In a screw terminal, this piece is drawn upward by an M3 x 0.5 screw and squeezes the wire against a fixed tongue.

Datum: the screw's tip on the tongue, x toward the wire, z up. The screw's lowest 1.4 mm is a plain point without thread. The tongue is 2.2 mm wide, z −1 to 0, and ends at x 3.6. The largest wire is 4 mm² solid, 2.26 mm across. It comes through a window 2.5 mm wide, z −4.9 to −0.8, which starts at x 3.9.

The moulded pocket runs from x −2.6 to 2.5 and is 4.25 mm wide at z 6, widening downward. A slot 2.5 mm wide carries on to x 3.85, below the tongue's top. The piece rests at z −5.8 on a rib that ends at x 2.1. Free room goes down to z −8.9, and up to 6.4.

At 0.7 N m the screw pulls with 1,170 N. When the clamp is shut, no wire of 0.8 mm may slip in beneath. 4.5 million a year.

The cage is folded from 0.9 mm steel strip in a progressive die. Inside it is 2.35 mm wide and opens 3.9 mm below the tongue. Outside, 4.15 mm, it slides in the pocket, whose walls stop it turning.

One thickness would hold under two turns of thread, so the ends overlap as a double roof: 1.8 mm, or 3.6 turns. The thread pins the two together and runs on down the walls, where 0.57 mm of steel is left beside it.

The floor works hardest. A thin wire at mid-span would bend it with 1,170 x 3.25 / 4 = 951 N mm if its ends were free. The walls, no thicker than the floor, take up only some 250 of that. This leaves about 700 N mm, or 1,060 MPa over a section modulus of 0.66 mm³. Soft DC01 wouldn't bear that, so the cage is case-hardened, and it needs a torque test.

A tab 1.4 mm wide reaches 3.3 mm below the floor's upper face, in the slot. After the full stroke of 3.7 mm it leaves gaps of 0.4 mm below it and 0.55 mm at each side, too small for a 0.8 mm wire.

CAD program (CadQuery, mm):

```python
"""Cage."""

import cadquery as cq

THREAD = 3
LEAD = 0.5
POINT_L = 1.4
STRIP_T = 1
CAGE_T, CAGE_R, CAGE_BACK, CAGE_FRONT, CAGE_IN, OPENING = 0.9, 0.45, -2.5, 2.4, 2.35, 3.9  # for a solid wire of 4 mm2
CAGE_ROOF, CAGE_FLOOR = 0.2, -STRIP_T - OPENING
STROKE = OPENING - 0.2  # with no wire, the floor's round corners meet the tongue
CAGE_TOP = CAGE_ROOF + 2 * CAGE_T + 0.02
THREAD_END = POINT_L - STROKE - 1.5 * LEAD
GUARD_W, GUARD_L, GUARD_FACE = 1.4, 3.3, CAGE_FRONT + CAGE_R + CAGE_T  # it bars the window under a raised cage

inside, outside = CAGE_IN / 2, CAGE_IN / 2 + CAGE_T
bend = inside - CAGE_R  # where the flats end and the bends begin
outer_r = CAGE_R + CAGE_T
bottom = CAGE_FLOOR - CAGE_T

# The cage's section: inner roof, wall, floor, wall, outer roof
cage = (
    cq.Workplane("YZ")
    .workplane(offset=CAGE_BACK)
    .moveTo(bend, CAGE_ROOF)
    .lineTo(-bend, CAGE_ROOF)
    .tangentArcPoint((-inside, CAGE_ROOF - CAGE_R), relative=False)
    .lineTo(-inside, CAGE_FLOOR + CAGE_R)
    .tangentArcPoint((-bend, CAGE_FLOOR), relative=False)
    .lineTo(bend, CAGE_FLOOR)
    .tangentArcPoint((inside, CAGE_FLOOR + CAGE_R), relative=False)
    .lineTo(inside, CAGE_TOP - outer_r)
    .tangentArcPoint((bend, CAGE_TOP - CAGE_T), relative=False)
    .lineTo(-outside, CAGE_TOP - CAGE_T)
    .lineTo(-outside, CAGE_TOP)
    .lineTo(bend, CAGE_TOP)
    .tangentArcPoint((outside, CAGE_TOP - outer_r), relative=False)
    .lineTo(outside, bottom + outer_r)
    .tangentArcPoint((bend, bottom), relative=False)
    .lineTo(-bend, bottom)
    .tangentArcPoint((-outside, bottom + outer_r), relative=False)
    .lineTo(-outside, CAGE_ROOF - CAGE_R)
    .tangentArcPoint((-bend, CAGE_ROOF + CAGE_T), relative=False)
    .lineTo(bend, CAGE_ROOF + CAGE_T)
    .close()
    .extrude(CAGE_FRONT - CAGE_BACK)
)

guard = (
    cq.Workplane("XZ")
    .moveTo(0, CAGE_FLOOR)
    .lineTo(CAGE_FRONT, CAGE_FLOOR)
    .tangentArcPoint((GUARD_FACE, CAGE_FLOOR - outer_r), relative=False)
    .lineTo(GUARD_FACE, CAGE_FLOOR - GUARD_L)
    .lineTo(GUARD_FACE - CAGE_T, CAGE_FLOOR - GUARD_L)
    .lineTo(GUARD_FACE - CAGE_T, CAGE_FLOOR - outer_r)
    .tangentArcPoint((CAGE_FRONT, bottom), relative=False)
    .lineTo(0, bottom)
    .close()
    .extrude(GUARD_W / 2, both=True)
)

# The thread pins the lapped roofs together, and runs on down the walls, 1.5 turns past the screw's lowest thread when the clamp is shut
thread = (
    cq.Workplane("XY", origin=(0, 0, THREAD_END))
    .circle(THREAD / 2)
    .extrude(CAGE_TOP - THREAD_END)
)

result = cage.union(guard).cut(thread)
```
